Design the carrier that joins a centrifuge's motor to three soft rubber isolators, for 20,000 machines a year used in ordinary room air. Taking the motor's upward front face as zero, the can below it is 27.7 mm across with its face flat to 24.7 mm, a 10 mm boss stands up 2.8 mm, and two M2.5 threads lie 8 mm either side of the axis; the isolators, 12 mm across, sit 30 mm from the axis at 120°, one of them square to the line of the threads, and each has a groove 9.4 mm in diameter and 1 mm wide, from 11.7 to 12.7 mm below zero. A rubber collar round the motor's top leaves 39 mm inside, narrowing above the face to a roof at 4.5 mm, and the load is a 2.6 N imbalance turning at 7000 rpm, or 50 N when a hand presses down on the shaft.

The motor's face lies 12.7 mm above the lower edge of the isolators' grooves, so the carrier has to be a cup with a flange. At 20,000 a year I draw it from 1 mm DC01 sheet, which fits the grooves as it is. Zinc plating protects it.

The cup is 31 mm inside. With a 3 mm corner radius, three thicknesses for an easy draw, its floor stays flat to 25 mm, just enough for the motor's 24.7 mm face. Outside it measures 33 mm, which leaves 3 mm to the collar all round.

The flange has three corners, since only three points carry, and leaves at least 3.3 mm of steel round each 9.4 mm hole. Pressed with 50 N, it bends beside the cup, where an arm is 35 mm wide: 50/3 x 13.5 / (35 x 1²/6) = 39 MPa, against a yield of at least 140.

A 10.2 mm hole centres the motor by its boss, so the screw holes can be an easy 2.8 mm. All holes are pierced after drawing, which would pull them out of place.

CAD program (CadQuery, mm):

```python
"""Motor plate. A drawn cup with a three-cornered flange; the origin is on the motor's face."""

from math import cos, radians, sin
import cadquery as cq

WALL = 2.2
DISH_Z = 51
CEILING_Z = DISH_Z - WALL
MOTOR_Z = 57
MOTOR_BOSS_D = 10
MOTOR_PITCH = 16
CUP_T, CUP_R, CUP_BEND = 1, 15.5, 3
MOUNT_R = 30
MOUNT_H = 8
MOUNT_NECK = 9.4
FLANGE_Z = CEILING_Z - (MOUNT_H + CUP_T) / 2
SIDES = (-1, 1)


def ring(radius, count, start):
    return [(radius * cos(radians(start + 360 * k / count)), radius * sin(radians(start + 360 * k / count))) for k in range(count)]


MOUNTS = ring(MOUNT_R, 3, 90)

PLATE_HOLES = [(0, 0, MOTOR_BOSS_D + 0.2), *[(side * MOTOR_PITCH / 2, 0, 2.8) for side in SIDES], *[(x, y, MOUNT_NECK) for x, y in MOUNTS]]

low = FLANGE_Z - MOTOR_Z
outer_bend = CUP_BEND + CUP_T

cup = (
    cq.Workplane("XZ")
    # The motor plate's underside, (r, z) from the axis outward
    .moveTo(0, 0)
    .lineTo(CUP_R - CUP_BEND, 0)
    .tangentArcPoint((CUP_BEND, -CUP_BEND))
    .lineTo(CUP_R, low + outer_bend)
    .tangentArcPoint((outer_bend, -outer_bend))
    .lineTo(45, low)
    # and its top, back to the axis
    .lineTo(45, low + CUP_T)
    .lineTo(CUP_R + outer_bend, low + CUP_T)
    .tangentArcPoint((-CUP_BEND, CUP_BEND))
    .lineTo(CUP_R + CUP_T, CUP_T - outer_bend)
    .tangentArcPoint((-outer_bend, outer_bend))
    .lineTo(0, CUP_T)
    .close()
    .revolve(360, (0, 0), (0, 1))
)

corners = ring(MOUNT_R + 17, 3, 90)
flange = cq.Sketch().polygon([*corners, corners[0]]).vertices().fillet(9).reset()
plate = cup.intersect(cq.Workplane("XY").placeSketch(flange).extrude(20, both=True))

for x, y, d in PLATE_HOLES:
    plate = plate.cut(cq.Workplane("XY").center(x, y).circle(d / 2).extrude(20, both=True))

result = plate
```
